On each side of a toy robot a strap runs from the shoulder round to the back. It gives the shoulder bolt's head a face that stays still while the arm turns beneath it.

From the shoulder bolt's axis, at mid-thickness of the strap:
1. The bolt is 8 mm and runs crosswise, with a 14.5 mm head outside. Inside, a 12 mm boss on the arm bracket bears on the strap.
2. The rear fixing is an 8.5 mm hole for a push-in rivet that runs fore and aft, 57.7 mm behind and 28.5 mm inboard, at the same height.
3. The rivet grips 7 mm in all, and the back plate takes 3.5 mm of it.
4. The clamp is 60 N when new, and must fade slowly. The turning arm drags the strap with up to 0.15 N m.

Left and right are needed, 200,000 in all each year.

Between its two fixings the strap turns a right angle. It is moulded flat and bent on assembly with a 20 mm radius, so one straight piece serves both sides. The holes are 37.7 + 31.4 + 8.5 = 77.6 mm apart.

TPE of 50 Shore D keeps some spring under the bolt head as the joint settles. The rivet stops the strap from following the arm: 0.15 N m over 57.7 mm is 2.6 N there, a light load. The strap's own spring is the heavier one. At about 100 MPa the 20 mm bend takes 100 × (19 × 3.5³/12)/20 = 340 N mm when new. The strap's end pries against the back plate at most 9.5 mm past the rivet's axis, so the rivet is pulled with 340/9.5 = 36 N or more. It fades as the TPE creeps, but the first mouldings must show that the rivet stays in.

The strap is 19 mm wide, which leaves 2.25 mm outside the groove round each hole, and its ends are round about the holes. It is 3.5 mm thick all along, as the rivet's grip asks. A 2 mm web between the holes would be (3.5/2)³ = 5 times easier to bend, and the strap would twist more under the arm's drag. A two-plate mould is enough.

The model, in CadQuery:

```python
"""Back strap, bent as fitted on the left: from the shoulder bolt's axis x runs rearward, y up or down, and z outward along the bolt.
It is moulded flat; without its bends the program gives that shape."""

from math import asin, atan2, cos, degrees, radians, sin
import cadquery as cq

PITCH = 15
HOLE_D = 8.5
WEB = 2
RIB_H = 1.5
DEPTH = WEB + RIB_H
BOSS_T = DEPTH + 0.3
RIM_D = 42
SOFT_T, SOFT_WEB, LAND_D, MOAT_W = 3.5, 2, 12.5, 1
SQUEEZE = 0.03  # on each soft face of a pivot: 60 N at a shoulder (five faces, 400 N/mm) and at an elbow or the wrist (two, 1000 N/mm); the 20 N that creep leaves hold about 0.1 N m
STRAP_W = 19
SHELL_HALF = 38
LEG_HOLES = 4 * PITCH
HIP_STRAP_HOLES, HIP_STRAP_FLAT, HIP_STRAP_R = 70, 8, 15
HIP_STRAP_FALL, HIP_STRAP_IN, HIP_STRAP_TWIST = 1.5, 12, 30
BAND_HOLES = 69
BAND_TOP_RUN = 26
BAND_KNEE_R = 30
BAND_TOP_SLOPE = 71.5
CROSS_HOLES, CROSS_R = 8 * PITCH, 12
STRAP_R = 20  # the back straps run round behind the torso to the back plate
BACK_FOOT_RUN = 8
BACK_R = 8
CHEST_X = PITCH
AXLE_Z = RIM_D / 2
SHIN_Z = AXLE_Z + 2 * PITCH
THIGH_Z = SHIN_Z + LEG_HOLES
PELVIS_Z = THIGH_Z + PITCH
SHOULDER_Y = 4


def pos(x, y, z):
    return cq.Location((x, y, z))


def turn(axis, angle):
    return cq.Location((0, 0, 0), axis, angle)


def arc_length(radius, angle):
    return radius * radians(abs(angle))


def along(bend, x):
    """The place of the flat panel's point x, on the straight before or after its bend, on the middle of its thickness.
    A bend is (x where it starts, radius, degrees); it curls toward -z, away from x = 0."""
    start, radius, angle = bend
    way = 1 if start > 0 else -1
    if way * x <= way * start:
        return pos(x, 0, 0)
    end = start + way * arc_length(radius, angle)
    return pos(start, 0, -radius) * turn((0, 1, 0), way * angle) * pos(x - end, 0, radius)


TWIST_HALF = (HIP_STRAP_HOLES - arc_length(HIP_STRAP_R, HIP_STRAP_IN)) / 2 - HIP_STRAP_FLAT
HIP_STRAP_BEND = (-TWIST_HALF, HIP_STRAP_R, HIP_STRAP_IN)
HIP_STRAP_ENDS = [TWIST_HALF + HIP_STRAP_FLAT - HIP_STRAP_HOLES, TWIST_HALF + HIP_STRAP_FLAT]


def hip_strap_hole(end):
    """The front (0) or the rear hole (1) in the strap's own coordinates."""
    return turn((1, 0, 0), (end - 0.5) * HIP_STRAP_TWIST) * along(HIP_STRAP_BEND, HIP_STRAP_ENDS[end])


HIP_STRAP_X = 3 * PITCH - DEPTH - SOFT_T / 2 + SQUEEZE
HIP_STRAP = (
    pos(HIP_STRAP_X, 0, PELVIS_Z + PITCH)
    * turn((1, 0, 0), -HIP_STRAP_FALL)
    * cq.Location(cq.Plane.named("YZ"))
    * hip_strap_hole(0).inverse
)
BAND_SEAT = cq.Plane(HIP_STRAP * hip_strap_hole(1) * pos(0, 0, -SOFT_T))
HOOP_LEAN, BAND_SLOPE = degrees(atan2(BAND_SEAT.zDir.y, -BAND_SEAT.zDir.z)), degrees(asin(BAND_SEAT.zDir.x))
HOOP = pos(0, BAND_SEAT.origin.y, BAND_SEAT.origin.z) * turn((1, 0, 0), HOOP_LEAN)
BAND = HOOP * pos(BAND_SEAT.origin.x, 0, 0) * turn((0, 1, 0), -BAND_SLOPE) * turn((1, 0, 0), 180)

# From its lower bolt a back band runs up over a knee
BAND_KNEE = BAND_TOP_SLOPE - BAND_SLOPE
BAND_BEND = (BAND_HOLES - BAND_TOP_RUN - arc_length(BAND_KNEE_R, BAND_KNEE), BAND_KNEE_R, BAND_KNEE)
BAND_TOP = BAND * along(BAND_BEND, BAND_HOLES)


def cross_place():
    """The cross strap hangs between the back bands' upper holes: the place of its middle."""
    hole_x, _, hole_z = (HOOP.inverse * BAND_TOP * pos(0, 0, -SOFT_T)).toTuple()[0]
    s, c, arc = sin(radians(BAND_TOP_SLOPE)), cos(radians(BAND_TOP_SLOPE)), arc_length(CROSS_R, BAND_TOP_SLOPE)
    run = (CROSS_HOLES / 2 - arc + CROSS_R * s - hole_x) / (1 - c)
    return HOOP * pos(0, 0, hole_z - run * s - CROSS_R * (1 - c))


CROSS = cross_place()


def back_plate_y():
    """The back plate hangs from the back straps and curls forward on to the cross strap: its y."""
    foot_y = (CROSS * pos(0, 0, SOFT_T)).toTuple()[0][1]
    s, c = sin(radians(HOOP_LEAN)), cos(radians(HOOP_LEAN))
    return foot_y + BACK_FOOT_RUN * c + BACK_R * (1 - s)


BACK_Y = back_plate_y()
STRAP_X = SHELL_HALF + BOSS_T + SOFT_T / 2 - 2 * SQUEEZE
STRAP_RUN = BACK_Y - SOFT_T - SHOULDER_Y - STRAP_R
STRAP_TAIL = STRAP_X - STRAP_R - CHEST_X
STRAP_HOLES = STRAP_RUN + arc_length(STRAP_R, 90) + STRAP_TAIL
bend = (STRAP_RUN, STRAP_R, 90)

# The strap from hole to hole, drawn from the side
outer, inner = STRAP_R + SOFT_T / 2, STRAP_R - SOFT_T / 2
result = (
    cq.Workplane("XZ")
    .moveTo(0, SOFT_T / 2)
    .lineTo(STRAP_RUN, SOFT_T / 2)
    .tangentArcPoint((outer, -outer), relative=True)
    .lineTo(STRAP_RUN + outer, -STRAP_R - STRAP_TAIL)
    .lineTo(STRAP_RUN + inner, -STRAP_R - STRAP_TAIL)
    .lineTo(STRAP_RUN + inner, -STRAP_R)
    .tangentArcPoint((-inner, inner), relative=True)
    .lineTo(0, -SOFT_T / 2)
    .close()
    .extrude(STRAP_W / 2, both=True)
)

# Round about its first and its last hole; a moat rings each hole's land on both faces
for x, way in ((0, -1), (STRAP_HOLES, 1)):
    plane = cq.Plane(along(bend, x))
    tip = (
        cq.Workplane(plane)
        .moveTo(0, -STRAP_W / 2)
        .threePointArc((way * STRAP_W / 2, 0), (0, STRAP_W / 2))
        .close()
        .extrude(SOFT_T / 2, both=True)
    )
    hole = cq.Workplane(plane).circle(HOLE_D / 2).extrude(SOFT_T, both=True)
    result = result.union(tip).cut(hole)
    for face in (1, -1):
        moat = (
            cq.Workplane(plane)
            .workplane(offset=face * SOFT_WEB / 2)
            .circle(LAND_D / 2 + MOAT_W)
            .circle(LAND_D / 2)
            .extrude(face * SOFT_T / 2)
        )
        result = result.cut(moat)
```
